- Outlet valve of a vacuum pump stage: lets compressed gas and oil out, and closes against the air outside.
- Datum: the flat iron seat round a 7 mm port, at the floor of a 14 mm well.
- Oil slot: in the first stage's well only, a slot 5 mm wide is cut through the wall, from 2 mm above the seat upward. It lets sump oil in over the valve; the upper oil mark lies 4.5 mm above the seat.
- Spring: 7 mm outside, 6 mm inside. Its upper end is fixed 33 mm above the seat, and it gives 0.68 N at 30 mm length.
- Stop: a fixed peg on the port's axis, 3.6 mm across at its tip, ends 10 mm above the seat. The valve needs 3 mm of lift.
- It opens up to 2,900 times a minute. Shut, it holds up to 1.5 bar.
- Mineral oil at 70 to 90 °C.
- Two in each pump, 6,000 a year.

A soft valve seals on a plain machined seat and lands gently at 2,900 strokes a minute. FKM is chosen because it stands hot mineral oil. The cap is compression-moulded with the parting line at the ribs' undersides, away from the flat face.

- **Disc:** 11.5 mm across, so it overlaps the 7 mm port by 2.25 mm all round. Shut, it carries 0.15 N/mm² x 38.5 mm² = 5.8 N.
- **Thickness:** 3 mm, which sets the spring at 30 mm. It then opens at 0.68 N / 38.5 mm² = 0.18 bar.
- **Ribs:** six, reaching 13.3 mm across, guide the cap in the 14 mm well. Between them the gas passes the disc's edge through 40 mm², more than the port's 38.5 mm²; a disc that filled the well would block it. In the first stage's well a rib 2.3 mm wide can enter the 5 mm oil slot. Ribs that began at the flat face would be 1 mm above the slot's sill at 3 mm lift, and one could come down on the sill and hold the valve open. So the ribs begin 2.4 mm above the face: even with the valve shut they are 0.4 mm above the sill. With one rib in the slot, its neighbours let the cap slip 0.65 mm that way, and the disc's edge stays 0.6 mm short of the sill; with four ribs the cap could slip 1.36 mm, and the edge would reach 0.1 mm over the sill. The ribs end 4.4 mm above the face and clear the spring by 0.85 mm.
- **Hub:** 5.9 mm at its root, to centre the spring, and narrower at the top so that the spring slips on. It ends 7 mm above the seat and meets the peg after 3 mm.

The part in CadQuery (millimetres):

```python
"""Outlet cap."""

import cadquery as cq

OUTLET_ROOM = 14
CAP_T = 3
CAP_H = 7

cap = (
    cq.Workplane("XZ")
    .polyline([(0, 0), (5.75, 0), (5.75, CAP_T), (2.95, CAP_T), (2.7, CAP_H), (0, CAP_H)])
    .close()
    .revolve(360, (0, 0, 0), (0, 1, 0))
)
cap = cap.faces(">Z").edges().fillet(0.5)
cap = cap.faces("%CYLINDER").edges(">Z").fillet(0.5)

# ribs that guide it, always above the oil slot's sill
ribs = (
    cq.Workplane("XY", origin=(0, 0, CAP_T - 0.6))
    .polarArray(OUTLET_ROOM / 2 - 1.5, 0, 360, 6)
    .circle(1.15)
    .extrude(2)
)

result = cap.union(ribs)
```
